A loudspeaker behind each side grille gives a serving robot its voice. The bracket stands it up behind the grille.

- Datum: the mounting plate's top, and the upright plane on which the speaker's flange lies.
- Two M4 threads in the plate, 36 mm apart, 17 mm behind that plane.
- Speaker: 40 mm square flange with four 3.2 mm holes at 33 x 33 mm; the basket behind it is 36 mm across and 18 mm deep; 44 g.
- The grille's centre is 48 mm above the plate, midway between the threads.
- The outer wall curves past 11 mm in front of the flange plane. The cover's underside is 79 mm above the plate.
- The speaker goes in from the front, where no hand reaches behind it.
- Quantity: 4,000 a year.

Nobody can hold a nut behind the speaker, so the bracket itself must carry the threads. That settles the sheet: 3 mm gives an M3 thread six turns, where thinner sheet would want inserts. Galvanised steel needs no further coating. It is laser cut, bent once, then drilled and tapped.

The shape is a plain angle, 54 mm wide. Its face rises 73 mm, which leaves 6 mm under the cover. A 37 mm hole lets the 36 mm basket through, with the four M3 threads round it at 33 x 33 mm, centred 48 mm up.

The foot runs 26 mm back, away from the wall, because only 11 mm is free in front. Its two 4.5 mm holes lie 17 mm behind the face. The bracket is screwed down first and the speaker added afterwards, so the magnet is never in the driver's way.

The model, in build123d:

```python
"""Speaker bracket. Its face is y = 0 and looks to +y."""

import math
from build123d import *

CLEAR = {3: 3.4, 4: 4.5, 5: 5.5, 6: 6.6, 10: 10.5}  # ISO 273 clearance holes
GRILLE_Z = 354
UPPER_T = 8
UPPER_Z = 298
UPPER_TOP = UPPER_Z + UPPER_T
SHEET, THICK_SHEET = 2, 3
SPEAKER_Y, SPEAKER_HOLES, SPEAKER_SCREWS = 232, (33, 33), [(x, y) for y in (-215, 215) for x in (-18, 18)]
SIDES = (-1, 1)


def tan(degrees):
    return math.tan(math.radians(degrees))


def grid(size, x=0, y=0):
    """The four corners of a hole pattern."""
    return [(x + a * size[0] / 2, y + b * size[1] / 2) for a in SIDES for b in SIDES]


def peg(point, way, d, length, draft=0.0):
    """A boss or a core pin; with draft it grows along its way."""
    plane = Plane(origin=point, z_dir=way)
    return Solid.make_cone(d / 2, d / 2 + length * tan(draft), length, plane) if draft else Solid.make_cylinder(d / 2, length, plane)


def prism(plane, points, length, rounds=(), taper=0):
    """A polygon drawn out along the plane's normal; rounds: (corner, radius)."""
    with BuildPart() as part:
        with BuildSketch(plane) as outline:
            with BuildLine():
                Polyline(*points, close=True)
            make_face()
            for k, radius in rounds:
                fillet(outline.vertices().sort_by_distance((*points[k], 0))[0], radius)
        extrude(amount=length, dir=plane.z_dir, taper=taper)
    return part.part


def folded(plane, line, width, t=SHEET):
    """Sheet bent along a middle line, at an inside radius of one thickness; it lies half its width to each side of the plane."""
    ways = [(Vector(b) - Vector(a)).normalized() for a, b in zip(line, line[1:])]
    normals = [Vector(-w.Y, w.X) for w in ways]
    mitres = [normals[0], *((a + b) / (1 + a.dot(b)) for a, b in zip(normals, normals[1:])), normals[-1]]
    left, right = ([tuple(Vector(p) + m * (s * t / 2))[:2] for p, m in zip(line, mitres)] for s in (1, -1))
    turns = [a.cross(b).Z > 0 for a, b in zip(ways, ways[1:])]
    rounds = [(k, t if turn else 2 * t) for k, turn in enumerate(turns, 1)] + [(2 * len(line) - 1 - k, 2 * t if turn else t) for k, turn in enumerate(turns, 1)]
    return prism(plane.offset(-width / 2), left + right[::-1], width, rounds)


def upright_holes(spots, d, z0, z1):
    return [peg((x, y, z0 - 1), (0, 0, 1), d, z1 - z0 + 2) for x, y in spots]


SPEAKER_H = GRILLE_Z - UPPER_TOP
SPEAKER_TAPS = grid(SPEAKER_HOLES, 0, SPEAKER_H)

t = THICK_SHEET / 2
with BuildPart() as part:
    add(folded(Plane.YZ, [(-26, t), (-t, t), (-t, SPEAKER_H + 25)], 54, THICK_SHEET))
    add(upright_holes([(x, y - SPEAKER_Y) for x, y in SPEAKER_SCREWS if y > 0], CLEAR[4], 0, THICK_SHEET), mode=Mode.SUBTRACT)
    add([peg((x, 1, z), (0, -1, 0), 3, 5) for x, z in SPEAKER_TAPS] + [peg((0, 1, SPEAKER_H), (0, -1, 0), 37, 5)], mode=Mode.SUBTRACT)

result = part.part
```
